Two of these, one at each end of a shaft, make a toy robot walk: each carries a leg round a circle of 1.5 mm radius, half a turn apart from the other.

Distances run outward from the motor's middle plane, in mm, with the shaft's axis as centre. The shaft's end is a 1.2 square with corners rounded to 1.5 diameter, from 3.8 to 5.7, and both ends have their flats in line. The leg is a 0.3 steel plate with a 2.4 hole, running at about 6.4 to 6.7; it must turn freely and stay upright. A plain washer, 1.7 bore, 4 outside and 0.3 thick, keeps it on. Keep the swept radius under 5.5.

The shaft gives at most 1.4 N mm and the robot weighs 0.29 N. Oiled, indoors. 60,000 a year.

An offset pin, a cheek and a square socket in one small piece would take several operations to machine. Die-cast in zinc, they come out of the tool together, and one casting serves both sides because the square holds the half turn. It fits in four ways, so the press must hold the two pins opposite each other as the cranks go on.

The socket is 1.17 mm across for the 1.2 mm square, a press fit, and 1.9 mm deep, so the crank stops when the shaft bottoms. The 2.9 mm hub leaves about 0.7 mm of wall round the corners.

The leg's pin is 2.3 mm in the 2.4 mm hole. It is 0.45 mm long for a 0.3 mm plate, so the leg has 0.15 mm of play. Behind it, a cheek 6.6 mm across gives the leg a broad face to stay upright against. It sweeps 4.8 mm, inside the 5.5 allowed.

A 1.6 mm stud takes the washer, which seats on the pin's shoulder. The stud's end is staked to a 2.3 mm head, so the staking cannot clamp the leg.

The part in build123d (millimetres):

```python
"""Crank. Hub, cheek and pin in one casting. The leg runs between the cheek and a washer, which is staked against the pin's shoulder."""

from build123d import *

PLATE_T = 0.3
PRESS = 0.03
MOTOR_W, END_FLOAT = 6.4, 0.15
THROW = 1.5
CRANK_D = 1.5
CRANK_SQUARE = 1.2
CRANK_GRIP = 1.9
CRANK_HUB_D, CHEEK_D, CHEEK_T, CRANK_FILLET = 2.9, 6.6, 0.8, 0.3
CRANK_PIN_D, STUD_D, STUD_HEAD_D, STUD_HEAD_H = 2.3, 1.6, 2.3, 0.3
WASHER_T = 0.3
LEG_PLAY = 0.15  # across the leg, on the crank pin and in the motor's slot that guides the leg's top: the leg yaws 1.6 degrees, and the toe of its foot strays 0.5 where the two feet's soles are 3.2 apart
DRAFT = 0.6
LEG_X = 6.4
INNER = MOTOR_W / 2
OUTER = INNER + PLATE_T
CRANK_X = OUTER + 2 * END_FLOAT
CHEEK_X = LEG_X - LEG_PLAY / 2
WASHER_X = CHEEK_X + PLATE_T + LEG_PLAY
staked = True

stock = STUD_HEAD_H * (STUD_HEAD_D / STUD_D) ** 2
with BuildPart() as crank:
    with BuildSketch(Plane.XY.offset(CHEEK_X)), Locations((THROW, 0)):
        Circle(CHEEK_D / 2)
    extrude(amount=-CHEEK_T)
    with BuildSketch(Plane.XY.offset(CHEEK_X - CHEEK_T)):
        Circle(CRANK_HUB_D / 2)
    extrude(amount=CRANK_X + CHEEK_T - CHEEK_X, taper=2 * DRAFT)
    fillet(crank.faces().filter_by(Plane.XY).sort_by(Axis.Z)[1].inner_wires()[0].edges(), CRANK_FILLET)
    # Socket for the shaft's square
    with BuildSketch(Plane.XY.offset(CRANK_X)):
        Circle((CRANK_D - PRESS) / 2)
        Rectangle(CRANK_SQUARE - PRESS, CRANK_SQUARE - PRESS, mode=Mode.INTERSECT)
    extrude(amount=CRANK_GRIP, mode=Mode.SUBTRACT)
    # Pin, stud and head
    for level, diameter, length in ((CHEEK_X, CRANK_PIN_D, WASHER_X - CHEEK_X), (WASHER_X, STUD_D, WASHER_T),
                                    (WASHER_X + WASHER_T, *((STUD_HEAD_D, STUD_HEAD_H) if staked else (STUD_D, stock)))):
        with BuildSketch(Plane.XY.offset(level)), Locations((THROW, 0)):
            Circle(diameter / 2)
        extrude(amount=length)

result = crank.part
```
